A strapped battery must not creep on the smooth metal roof of a quadcopter. Design the layer between them.

The roof is 28.6 mm wide from y = -46 to 46 (datum: its middle, y to the rear). Its face has a pattern sunk 1.2 mm, where nothing can bond and which should stay visible. Left-half corners, mirrored in x: a slot (3, -12), (9.8, -19), (9.8, 21), (3, 13.5); chevrons (0, -24.5), (6, -30.5), (9.5, -27), (0, -17.5) and (0, 19.5), (9, 28.5), (5.5, 32), (0, 26.5); corner radius 0.8. The battery is 43 mm wide and presses with up to 75 N, payload included. Sun, dust and 40 °C. We use 10,000 a year.

Grip and weather resistance suggest chloroprene rubber. A flat piece with this outline is quickest die-cut from self-adhesive strip, so everything is a through cut in one thickness, 1.5 mm.

The pad is 79 x 26.6 mm, which leaves 1 mm of roof showing at each side so the edge does not overhang and peel. I cut windows exactly over the sunk slots and chevrons: rubber there would have nothing to stick to, and the pattern stays in view. About 1,330 mm² of rubber remains, so 75 N presses with only 0.06 MPa and the pad hardly squashes. Both ends have a V notch that echoes the chevrons. Outer corners are rounded by 1 mm.

The model, in CadQuery:

```python
"""Battery pad."""

import cadquery as cq

PAD_T = 1.5
PAD_EDGE = [(0, -31.5), (8, -39.5), (13.3, -39.5), (13.3, 39.5), (8, 39.5), (0, 33)]
PAD_EDGE_R = 1
WINDOW_R = 0.8
PAD_CHEVRONS = [[(0, -24.5), (6, -30.5), (9.5, -27), (0, -17.5)], [(0, 19.5), (9, 28.5), (5.5, 32), (0, 26.5)]]
PAD_SLOT = [(3, -12), (9.8, -19), (9.8, 21), (3, 13.5)]


def rounded(corners, radius):
    """A polygonal plate with its upright edges rounded."""
    return cq.Workplane("XY").polyline(corners).close().extrude(PAD_T).edges("|Z").fillet(radius)


def both_sides(half):
    """The corners of a symmetric outline, from those of its one half."""
    return half + [(-x, y) for x, y in half[-2:0:-1]]


pad = rounded(both_sides(PAD_EDGE), PAD_EDGE_R)
for chevron in PAD_CHEVRONS:
    pad = pad.cut(rounded(both_sides(chevron), WINDOW_R))

slot = rounded(PAD_SLOT, WINDOW_R)
pad = pad.cut(slot).cut(slot.mirror("YZ"))

result = pad
```
